Needed: the half of a robot-joint reducer that bolts to the motor's casting, 2,000 a year. Heights z are from the reducer's back, angles from +x.

- Motor casting, at z = 125: 240 H7 bore; 21 M10 on a 220 mm circle, seven at 11° pitch about 30°, 150° and 270°; six M16 on a 160 mm circle, 9.3° either side of those angles; a 10 mm taper pin at radius 91.5, 270°.
- Bearing inner ring: bore 195, z = 78.5 to 94.5. Seal lip on 240, z = 100 to 115.
- At radius 63, 90°, 210° and 330°: bearing cups 52 × 18, backs at z = 95.5; gears 98 across, z = 106.5 to 119.5.
- Pinion on the axis, 39 across, down to z = 96.5.
- An end plate at z = 29.5 takes half the torque. Reach it through disc windows at 30°, 150° and 270°: triangles (59, 0), (74, ±14.5) grown by 20 mm, orbiting 2.2 mm.
- Torque: 3,136 N m; 15,680 in a stop.

Three posts must grow from a thick plate, so the part is forged in C45 with posts and pockets roughly formed. It is then turned and milled. The bearing seat, crank bores and pin seats are finished with the end plate screwed on, since they must line up with its own.

The posts follow the windows' triangle, grown by 17 mm instead of 20. At full orbit 0.8 mm remains. Each post takes two M16 screws and a taper pin. The six screws, at 100 kN, hold 6.8 kN m by friction; a stop sends 7.8 kN m through the joint, and the pins take the rest. One pin seat lies 2 mm further in, so the end plate fits one way only.

Gear pockets are 104 mm across, 3 mm clear of the teeth all round. They leave a 5 mm rim under the seal. A 50 mm centre bore clears the pinion's end. Behind each cup a circlip groove leaves 2 mm for a spacer ground to fit.

At 40 kN each, the M10 screws alone hold 21 × 40 × 0.15 × 0.11 = 13.9 kN m against a stop's 15.7, so the M16 screws are needed too.

The part in CadQuery (millimetres):

```python
"""Output carrier."""

import math
import cadquery as cq

MODULE = 3
PINION_TEETH = 10
GEAR_TEETH = 32
CRANKS = 3
CRANK_R = MODULE * (PINION_TEETH + GEAR_TEETH) / 2
CRANK_ANGLE = 90  # the first crank, from +x
LAND_ANGLE = CRANK_ANGLE + 180  # the first land and post, opposite it
PLATE_LIP_H = 7.5
SPACER_T = 2  # main and crank spacers, each ground to its measured stack
MAIN_W = 20
PIN_ZONE = 45  # between the main bearings
LOW_Z = PLATE_LIP_H + SPACER_T + MAIN_W  # the case's lower shoulder, and the joint of posts and end plate
HIGH_Z = LOW_Z + PIN_ZONE  # the case's upper shoulder, and the carrier's underside
MID_Z = (LOW_Z + HIGH_Z) / 2
SHOULDER_Z = HIGH_Z + MAIN_W  # the carrier's shoulder
FACE_Z = 125
EDGE = 1  # outside chamfers and large lead-ins
LEAD = 0.5  # small lead-ins
RELIEF_W = 3  # grinding reliefs
RELIEF_DEPTH = 0.3
SEAT_PRESS = 0.02  # on the diameter: cones on m5 journals and cups in N6 bores, so that neither shifts when the torque reverses
MAIN_PRESS = 0.05  # the main bearings' m5 seats
DRILL_POINT = 140
PILOT_D = 9.5  # pilot for an ISO 2339 taper pin of 10, reamed together with the motor's casting
PILOT_SINK = 10
SINK = {6: 6.6, 10: 11, 12: 12.6, 14: 14.8, 16: 17}  # countersink of each thread
PITCH = {6: 1, 10: 1.5, 12: 1.75, 14: 2, 16: 2}
RECESS_H = 3
FACE_D = 240  # h7 pilot for the motor's casting, and the seal's track
FACE_LEAD_H = 2.4  # the seal's lead-in
FACE_LEAD_ANGLE = 30
POCKET_D = 104
POCKET_Z = 104
STEP_D = 130
STEP_H = 4
STEP_FILLET = 0.8
WELL_D = 118
CENTRE_BORE_D = 50
FACE_BOLT_R = 110
FACE_BOLTS = 7  # on each land
FACE_BOLT_STEP = 11  # degrees
FACE_THREAD = 10
FACE_THREAD_L = 15
FACE_DRILL_L = 20
INNER_BOLT_R = 80
INNER_BOLT_ANGLE = 9.3  # to each side of the land's middle
INNER_MOUTH_D = 17.5
INNER_MOUTH_L = 10
INNER_THREAD = 16
INNER_THREAD_L = 32
INNER_DRILL_L = 38
FACE_PILOT_R = 91.5
FACE_PILOT_L = 20
POST_OUT = 74  # the two outer corners of a post, where its screws stand
POST_HALF = 14.5
POST_IN = 59  # its inner corner
POST_ROUND = 17
POST_FILLET = 2
SCREW_D = 16  # ISO 4762, grade 12.9, at 320 N m with thread-locking compound
SCREW_THREAD_L = 28
SCREW_DRILL_L = 34
TAPER_PIN_R = (54, 54, 52)  # one stands further in, so that the matched halves go together one way only
TAPER_PIN_D = 10  # ISO 8736, at the small end
TAPER_PIN_L = 50
TAPER_PIN_Z = 3
TAPER_PIN_PRESS = 0.005  # driven 0.25 past first contact; 14 kN at most draws it again
TAPER = 1 / 50
TAPER_SEAT_L = 25  # in the post
TAPER_DRILL_D = 9.8
TAPER_DRILL_L = 29
VENT_D = 6.6  # lets air and grease out from behind each pin
ECCENTRIC_W = PIN_ZONE / 2 - RECESS_H
WASHER_T = 2
CONE_OFFSET = ECCENTRIC_W + WASHER_T  # from the middle to each cone's back
MAIN_BORE = 195
TAPER_OD = 52
TAPER_T = 22
CUP_SEAT_D = TAPER_OD - SEAT_PRESS
CUP_OFFSET = CONE_OFFSET + TAPER_T  # from the middle to each cup's back
BORE_CLIP_T = 2
BORE_CLIP_SLOT = 2.15
BORE_CLIP_GROOVE_D = 55
HIGH_CLIP_Z = MID_Z + CUP_OFFSET + SPACER_T


def polar(radius, angle):
    return (radius * math.cos(math.radians(angle)), radius * math.sin(math.radians(angle)))


def turned(point, angle):
    return polar(math.hypot(*point), math.degrees(math.atan2(point[1], point[0])) + angle)


CRANK_ANGLES = [CRANK_ANGLE + 360 * k / CRANKS for k in range(CRANKS)]
LAND_ANGLES = [LAND_ANGLE + 360 * k / CRANKS for k in range(CRANKS)]
CRANK_AT = [polar(CRANK_R, a) for a in CRANK_ANGLES]
FACE_BOLT_AT = [polar(FACE_BOLT_R, a + FACE_BOLT_STEP * (k - FACE_BOLTS // 2)) for a in LAND_ANGLES for k in range(FACE_BOLTS)]
INNER_BOLT_AT = [polar(INNER_BOLT_R, a + side * INNER_BOLT_ANGLE) for a in LAND_ANGLES for side in (-1, 1)]
FACE_PILOT_AT = polar(FACE_PILOT_R, LAND_ANGLE)
POST_CORNERS = [(POST_IN, 0), (POST_OUT, -POST_HALF), (POST_OUT, POST_HALF)]
SCREW_AT = [turned(corner, a) for a in LAND_ANGLES for corner in POST_CORNERS[1:]]
TAPER_PIN_AT = [polar(r, a) for r, a in zip(TAPER_PIN_R, LAND_ANGLES)]


def revolved(points):
    """A half section of (radius, z) points, revolved about z."""
    return cq.Workplane("XZ").polyline(points).close().revolve(360, (0, 0, 0), (0, 1, 0))


def point_of(diameter, angle=DRILL_POINT):
    """The length of a drill's or countersink's cone."""
    return diameter / 2 / math.tan(math.radians(angle / 2))


def blind_hole(steps, mouth):
    """A hole down from z = 0: steps of (diameter, depth), a countersunk mouth and the drill's point."""
    points, top = [(0, 0), (mouth / 2, 0)], (mouth - steps[0][0]) / 2
    for diameter, depth in steps:
        points += [(diameter / 2, -top), (diameter / 2, -depth)]
        top = depth
    return revolved([*points, (0, -top - point_of(steps[-1][0]))])


def tapped(thread, length, drilled):
    return [(thread, length), (thread - PITCH[thread], drilled)]


def taper_r(z):
    """The radius of a taper pin's seat at this height."""
    return (TAPER_PIN_D - TAPER_PIN_PRESS + (TAPER_PIN_Z + TAPER_PIN_L - z) * TAPER) / 2


def taper_seat():
    """One pin's seat through end plate and post: a lead-in, one unbroken cone, the drill's end and the vent."""
    drill, vent, end, deep = TAPER_DRILL_D / 2, VENT_D / 2, LOW_Z + TAPER_SEAT_L, LOW_Z + TAPER_DRILL_L
    return revolved([(0, 0), (taper_r(0) + LEAD, 0), (taper_r(LEAD), LEAD), (taper_r(end), end), (drill, end), (drill, deep),
                     (vent, deep + point_of(TAPER_DRILL_D - VENT_D)), (vent, POCKET_Z), (0, POCKET_Z)])


def crank_bore(low, high, groove):
    """The bore for a bearing's cup, with a lead-in at each end and its circlip's groove."""
    r, g = CUP_SEAT_D / 2, BORE_CLIP_GROOVE_D / 2
    return revolved([(0, low), (r + LEAD, low), (r, low + LEAD), (r, groove), (g, groove), (g, groove + BORE_CLIP_SLOT),
                     (r, groove + BORE_CLIP_SLOT), (r, high - LEAD), (r + LEAD, high), (0, high)])


def cut_at(body, tool, places, z=0):
    """Cut the tool from the body at each place."""
    for x, y in places:
        body = body.cut(tool.translate((x, y, z)))
    return body


face, bore, step, well = FACE_D / 2, CENTRE_BORE_D / 2, STEP_D / 2, WELL_D / 2
lead, ledge = FACE_LEAD_H * math.tan(math.radians(FACE_LEAD_ANGLE)), FACE_Z - STEP_H
seat = (MAIN_BORE + MAIN_PRESS) / 2
carrier = (
    revolved([
        (bore, HIGH_Z), (bore, POCKET_Z), (well, POCKET_Z), (well, ledge - LEAD), (well + LEAD, ledge), (step, ledge),
        (step, FACE_Z - LEAD), (step + LEAD, FACE_Z), (face - lead, FACE_Z), (face, FACE_Z - FACE_LEAD_H),
        (face, SHOULDER_Z + LEAD), (face - LEAD, SHOULDER_Z),
        # the main bearing's seat, from its shoulder to its lead-in
        (seat - RELIEF_DEPTH, SHOULDER_Z), (seat - RELIEF_DEPTH, SHOULDER_Z - RELIEF_W), (seat, SHOULDER_Z - RELIEF_W),
        (seat, HIGH_Z + EDGE), (seat - EDGE, HIGH_Z)])
    .edges("%CIRCLE")
    .filter(lambda e: abs(e.radius() - step) < 0.01 and abs(e.Center().z - ledge) < 0.01)
    .fillet(STEP_FILLET)
)

# posts
post = (
    cq.Workplane("XY", origin=(0, 0, LOW_Z))
    .polyline(POST_CORNERS).close()
    .offset2D(POST_ROUND, "arc")
    .extrude(PIN_ZONE)
)
for angle in LAND_ANGLES:
    carrier = carrier.union(post.rotate((0, 0, 0), (0, 0, 1), angle))
# their roots; the underside's other edges are circles about the axis
carrier = (
    carrier.edges()
    .filter(lambda e: abs(e.Center().z - HIGH_Z) < 0.01 and math.hypot(e.Center().x, e.Center().y) > 1)
    .fillet(POST_FILLET)
)

# gear pockets and crank bores
pocket = POCKET_D / 2
gear_pocket = revolved([(0, POCKET_Z), (pocket, POCKET_Z), (pocket, FACE_Z - EDGE), (pocket + EDGE, FACE_Z), (0, FACE_Z)])
carrier = cut_at(carrier, gear_pocket, CRANK_AT)
carrier = cut_at(carrier, crank_bore(HIGH_Z, POCKET_Z, HIGH_CLIP_Z + BORE_CLIP_T - BORE_CLIP_SLOT), CRANK_AT)

# holes for the motor's casting
face_hole = blind_hole(tapped(FACE_THREAD, FACE_THREAD_L, FACE_DRILL_L), SINK[FACE_THREAD])
carrier = cut_at(carrier, face_hole, FACE_BOLT_AT, FACE_Z)
inner_hole = blind_hole([(INNER_MOUTH_D, INNER_MOUTH_L), *tapped(INNER_THREAD, INNER_THREAD_L, INNER_DRILL_L)], INNER_MOUTH_D + 2 * LEAD)
carrier = cut_at(carrier, inner_hole, INNER_BOLT_AT, FACE_Z)
carrier = cut_at(carrier, blind_hole([(PILOT_D, FACE_PILOT_L)], PILOT_SINK), [FACE_PILOT_AT], FACE_Z)

# holes in the posts
screw_hole = blind_hole(tapped(SCREW_D, SCREW_THREAD_L, SCREW_DRILL_L), SINK[SCREW_D]).rotate((0, 0, 0), (1, 0, 0), 180)
carrier = cut_at(carrier, screw_hole, SCREW_AT, LOW_Z)
carrier = cut_at(carrier, taper_seat(), TAPER_PIN_AT)

result = carrier
```
